A plate closes each end of a welded deck frame and carries what is bolted there. One design for front and rear; 120 a year. Datum: the middle of the plate seen from outside, heights measured down from the deck board's underside.

- Behind it: bearers, 40 wide, at ±180, and 4 mm ties at ±286.
- Deck board end: 644 wide.
- Guards: M6 bolts at ±270, 15 and 39 down. Each side pushes inward with up to 1.75 kN.
- Front: sensor box on M6 bolts at ±60 and ±210, 16 down. Lead grommets for 22.3 holes at -135, -100 and 100.
- Rear: 22 mm switches and a socket at -135, -38, 38 and 100, a grommet at -100, and an M20 sensor at 0.
- All but the bolt holes are 28 down. The switch at -135 must not turn; its lug needs a notch 3.2 wide, 24.1 across the hole.
- Bolts are reached from outside only.

Bolts that can only be reached from outside need threads in the plate itself, so it is thick enough to tap: 6 mm, one diameter of M6. S355 gives these short threads a stronger wall than mild steel.

The guard's push lands between bearer and tie, 70 mm from one and 14 from the other. That bends the plate with 1,750 x 70 x 14 / 84 = 20 N m. Across the two bolt holes 42 mm of height is left, 252 mm³, so 81 MPa. On the bearers alone the full section would see 378 MPa, so the plate depends on its ties.

Front and rear share most hole positions, so I cut both patterns in one plate, 641 x 54: eight M6 threads, five holes of 22.3, one of them notched, and one of 20.3 for the sensor. It is flat, laser-cut and brushed. The M6 holes are left out of the laser's cut, then drilled and tapped in a jig after welding, so heat can't shift them.

The part in CadQuery (millimetres):

```python
"""Deck end. The same at both ends, with M6 for guards and sensor box: its outer face stands on y = 0.
Its lower edge is on z = 0, 54 below the deck board's underside; the heights listed here are above the ground."""

import math
import cadquery as cq

ROOF_T = 5
BODY_Z = (180, 447)
EDGE_BREAK = 0.3  # what the brush takes off
ROOF_TOP = BODY_Z[1] + ROOF_T
PANEL_HOLE = 22.3
DECK_X = 355
DECK_WING = 57
DECK_WING_ANGLE = 30
DECK_END_X = DECK_X - DECK_WING * math.tan(math.radians(DECK_WING_ANGLE))
BEARER = (40, 20)
CROSS = 30
FRAME_TOP = ROOF_TOP + BEARER[1] + CROSS
EDGE_H = 54
EDGE_Z = FRAME_TOP - EDGE_H
DECK_END_T = 6
SONAR_HOLE = 20.3
DECK_SONAR_Z = 474
RELEASE_X, REAR_LEAD_X, SOCKET_X, RESET_X, REAR_STOP_X, DECK_HOLES_Z = 135, 100, 38, -38, -100, 474
KEY_NOTCH = (3.2, 24.1)
BOX_BOLTS_X = (-210, -60, 60, 210)
BOX_BOLT_Z = 486
LOOM_X = (-RELEASE_X, -REAR_LEAD_X, -REAR_STOP_X)
GUARD_BOLT_X = 270
GUARD_BOLTS_Z = (463, 487)


def both(places):
    return [way * p for p in places for way in (1, -1)]


GUARD_BOLTS = [(x, z) for x in both([GUARD_BOLT_X]) for z in GUARD_BOLTS_Z]
BOX_BOLTS, LOOM_HOLES = [(x, BOX_BOLT_Z) for x in BOX_BOLTS_X], [(x, DECK_HOLES_Z) for x in LOOM_X]
brushed = True

end = (
    cq.Workplane("XZ")
    .rect(2 * DECK_END_X - 3, EDGE_H, centered=(True, False))
    .extrude(-DECK_END_T)
    .edges("|Y")
    .fillet(3)
)
# Round holes stay square, for their nuts and seals.
if brushed:
    end = end.faces("<Y or >Y").edges().chamfer(EDGE_BREAK)

for places, d in (
    (GUARD_BOLTS + BOX_BOLTS, 6),
    (LOOM_HOLES + [(-x, DECK_HOLES_Z) for x in (SOCKET_X, RESET_X)], PANEL_HOLE),
    ([(0, DECK_SONAR_Z)], SONAR_HOLE),
):
    end = end.cut(
        cq.Workplane("XZ")
        .pushPoints([(x, z - EDGE_Z) for x, z in places])
        .circle(d / 2)
        .extrude(-DECK_END_T)
    )

# keeps the release switch from turning
end = end.cut(
    cq.Workplane("XZ")
    .center(-RELEASE_X, DECK_HOLES_Z - EDGE_Z)
    .rect(KEY_NOTCH[0], KEY_NOTCH[1] - PANEL_HOLE / 2, centered=(True, False))
    .extrude(-DECK_END_T)
)

result = end
```
